- Turns with a switch handle, under the box's cover. It drives the switching cam, and holds the cover shut unless the handle is at OFF. It leaves the cam when the cover opens.
- Datum: handle axis and the bracket's top face, which a spring washer of 35 mm outside diameter presses on. At OFF, -y is the front. ON is 75 degrees anticlockwise from there, seen from above.
- Two 4 mm rivets at x = ±6 join it to the hub above.
- Cam: 17.3 to 19.8 mm below datum, rim radius 25 mm. Its notch at the front, 17 mm from the axis at its floor, suits a driver 14 mm wide and gives 18 degrees of free travel.
- Fixed keeper: underside 6.3 mm below datum, more than 21 mm to the left of the axis (12 mm forward of y = -13), back edge at y = 16. The cover must be held before the cam moves.
- Torque: 10.5 N m. A fork turns under the cam, 20.8 to 23.3 mm below datum, and stays within 16 mm of the axis where the driver swings. A shelf lies 32.8 mm below.
- 1,500 a year.

Two jobs at two heights suggest a U: a long front leg for the cam, a short back leg for the keeper. Both are 14 mm wide and fold from one 2.5 mm blank of C45, laser cut. It is hardened to 30 HRC after bending.

The front leg stands about 21 mm from the axis and reaches 4 mm below the cam. It pushes with 10.5 N m / 20.75 mm = 506 N; twisting the strip beside the bend, over 17.3 mm and 25.8 mm³, that is 340 MPa in shear, hence the hardening. Chamfers of 3 mm help it to find the notch as the cover shuts.

The back leg ends in a sideways toe, 1.2 mm below the keeper's underside. At OFF the toe lies behind the keeper's edge, and the cover lifts freely. From about 9 degrees it is underneath, well before the cam moves at 18. The plate between the legs is 35 mm long to carry the spring washer.

CAD program (OpenSCAD, mm):

```openscad
// Drive bracket. Its top is z = 0. The front leg turns the cam; the toe of the back leg swings under the keeper

$fn = 96;
eps = 0.01;

PLATE = 2.5;
PLATE_R = 1.5 * PLATE;  // inside radius of a bend in C45 or S355
RIVET = 4;
RIVET_PLAY = 0.2;
DEPTH = 141;
STAND = 75;
RIM = STAND + DEPTH;
HUB_RIVETS = [[-6, 0], [6, 0]];
RING_D = 35;
HUB_WAVE_H = 1.2;
DRIVE_Z = RIM - HUB_WAVE_H;
DRIVE_R = 22;
PRONG_W = 14;
KEEPER_Z = 211;
KEEPER_GAP = 1.2;
CAM_Z = 195;

side = DRIVE_R - PLATE / 2;
half = PRONG_W / 2;
prong = CAM_Z - DRIVE_Z - 4;
toe = KEEPER_Z - PLATE - DRIVE_Z - KEEPER_GAP;
toe_h = 6;
toe_r = 1.5;
prong_chamfer = 3;

// Points of an arc about c, from angle a0 to a1.
function arc(c, r, a0, a1, n = 24) =
    [for (i = [0 : n]) let (a = a0 + (a1 - a0) * i / n) c + r * [cos(a), sin(a)]];

// The strip with both legs, bent down from the top.
module strip() {
    y = DRIVE_R - PLATE - PLATE_R;
    z = -PLATE - PLATE_R;
    rotate([90, 0, 90])
        linear_extrude(PRONG_W, center = true)
            polygon(concat(
                [[-DRIVE_R, prong]],
                arc([-y, z], PLATE_R + PLATE, 180, 90),
                arc([y, z], PLATE_R + PLATE, 90, 0),
                [[DRIVE_R, toe - toe_h], [DRIVE_R - PLATE, toe - toe_h]],
                arc([y, z], PLATE_R, 0, 90),
                arc([-y, z], PLATE_R, 90, 180),
                [[-DRIVE_R + PLATE, prong]]
            ));
}

// Cuts one lower corner off the front leg.
module prong_corner() {
    rotate([90, 0, 0])
        linear_extrude(DRIVE_R + eps)
            polygon([
                [half - prong_chamfer - eps, prong - eps],
                [half + eps, prong - eps],
                [half + eps, prong + prong_chamfer + eps]
            ]);
}

module hub() {
    translate([0, 0, -PLATE])
        linear_extrude(PLATE)
            intersection() {
                circle(d = RING_D);
                square([RING_D + 1, 2 * (DRIVE_R - PLATE - PLATE_R - 1.5)], center = true);
            }
}

// The toe runs into the back leg.
module foot() {
    translate([0, side, 0])
        rotate([90, 0, 0])
            linear_extrude(PLATE, center = true)
                hull() {
                    for (z = [toe - toe_h + toe_r, toe - toe_r])
                        translate([-21 + toe_r, z]) circle(toe_r);
                    translate([-half, toe - toe_h]) square([half, toe_h]);
                }
}

difference() {
    union() {
        difference() {
            strip();
            // finds the cam's notch as the cover shuts
            prong_corner();
            mirror([1, 0, 0]) prong_corner();
        }
        hub();
        foot();
    }
    for (p = HUB_RIVETS)
        translate([p[0], p[1], -PLATE - 1])
            cylinder(d = RIVET + RIVET_PLAY, h = PLATE + 2);
}
```
